Each road wheel of a small tracked robot hangs on one side of its arm. We need the axle, to be undone from outside with a hand key.

From the wheel's outer bearing face, going inward: bearing 7 mm, spacer 21, bearing 7, standoff 5.5, then the arm, 6 mm thick and tapped M8, then a thin M8 lock nut of 4 mm. The bearings are 608, with an 8 mm bore and inner rings 12.5 mm across. The rings, spacer and standoff have to be clamped against the arm.

The worst blow is 420 N across the axle at the middle of the wheel, 17.5 mm from that face, with 210 N sideways at the tread, 50 mm from the axis. It runs in water and grit. Build quantity: fifty a year.

The axle is a long screw, turned from stainless 17-4PH and aged to H1025. Its 8 mm shank carries both bearings, and a 12 mm head presses on the inner ring without touching the outer one.

The stack adds up to 50.5 mm with the nut, so the shank is 52 mm long and stands 1.5 mm proud. The last 14 mm are threaded. The thread starts 2.5 mm before the arm, so the head always clamps the stack before the thread runs out.

That puts thread at the most loaded section. A bare pin there would see (420 × 23 + 210 × 50) / 26.6 = 758 MPa, far more than annealed stainless 303 bears. The clamped standoff takes most of the bending, but only as long as the joint stays closed. That needs about 9 kN of clamping, or 250 MPa in the thread, and the twist of tightening raises this to about 300. Annealed 303 yields at about 240, so it couldn't keep the joint closed. 17-4PH, aged to H1025, yields at about 1000 MPa, which is above even the bare pin's 758.

The standoff has to bear this clamping too. It is 12 mm across with an 8.2 mm bore, or 60 mm² of metal, and the blow doubles the pressure at its edge: 2 × 9000 / 60 = 300 MPa. Aluminium 6061-T6 yields at about 275, so the designer of the standoff and the spacer, which have the same section, is asked to make both from 7075-T6, which yields at about 500, with their sizes kept. A blow test still has to decide.

The 5 mm head has a 6 mm hexagon socket, 3 mm deep.

The part in FreeCAD (millimetres):

```python
"""Wheel axle, of stainless 17-4PH aged to H1025."""

import math

import FreeCAD as App
import Part
from FreeCAD import Vector

CHIP_ROOM = 1
DISC_T = 9
HORN_GAP = 17
WHEEL_W = 2 * DISC_T + HORN_GAP
H_ARM = 12
ARM_OFFSET = 29
H_TRACK = 70
H_WHEEL = H_TRACK - WHEEL_W / 2
H_ARM_TIP = H_ARM + ARM_OFFSET
AXLE_D = 8


def bevelled(points):
    """An outline whose points may carry a chamfer as their third number."""
    result = []
    for before, point, after in zip(points[-1:] + points[:-1], points, points[1:] + points[:1]):
        corner = Vector(point[0], 0, point[1])
        if len(point) > 2:
            for other in (before, after):
                way = (Vector(other[0], 0, other[1]) - corner).normalize()
                result.append(corner + way * point[2])
        else:
            result.append(corner)
    return result


def half_section(points):
    """The face that a turned piece is revolved from: radius, height and perhaps a chamfer."""
    outline = bevelled(points)
    return Part.Face(Part.makePolygon(outline + outline[:1]))


def socket_hole(across_flats):
    return across_flats - (0.1 if across_flats <= 13 else 0.25)


def socket(across_flats, top, depth, chip_room=CHIP_ROOM):
    """A broached hexagon socket over its drilled hole."""
    r = across_flats / 2 / math.cos(math.radians(30))
    corners = [Vector(r * math.cos(math.radians(60 * i)), r * math.sin(math.radians(60 * i)), top) for i in range(6)]
    key = Part.Face(Part.makePolygon(corners + corners[:1])).extrude(Vector(0, 0, -depth))
    if chip_room:
        hole_depth = depth + chip_room
        hole = Part.makeCylinder(socket_hole(across_flats) / 2, hole_depth, Vector(0, 0, top - hole_depth))
        key = key.fuse(hole)
    return key


AXLE_HEAD_T = 5
AXLE_KEY = 6
AXLE_SOCKET = 3
AXLE_NUT_T = 4
AXLE_L = H_WHEEL + WHEEL_W - H_ARM_TIP + AXLE_NUT_T + 1.5
AXLE_SECTION = [(0, -AXLE_L), (AXLE_D / 2, -AXLE_L, 0.8), (AXLE_D / 2, 0), (6, 0), (6, AXLE_HEAD_T, 0.8), (0, AXLE_HEAD_T)]

axle = half_section(AXLE_SECTION).revolve(Vector(0, 0, 0), Vector(0, 0, 1), 360)
axle = axle.cut(socket(AXLE_KEY, AXLE_HEAD_T, AXLE_SOCKET)).removeSplitter()

result = axle
Part.show(result)
```
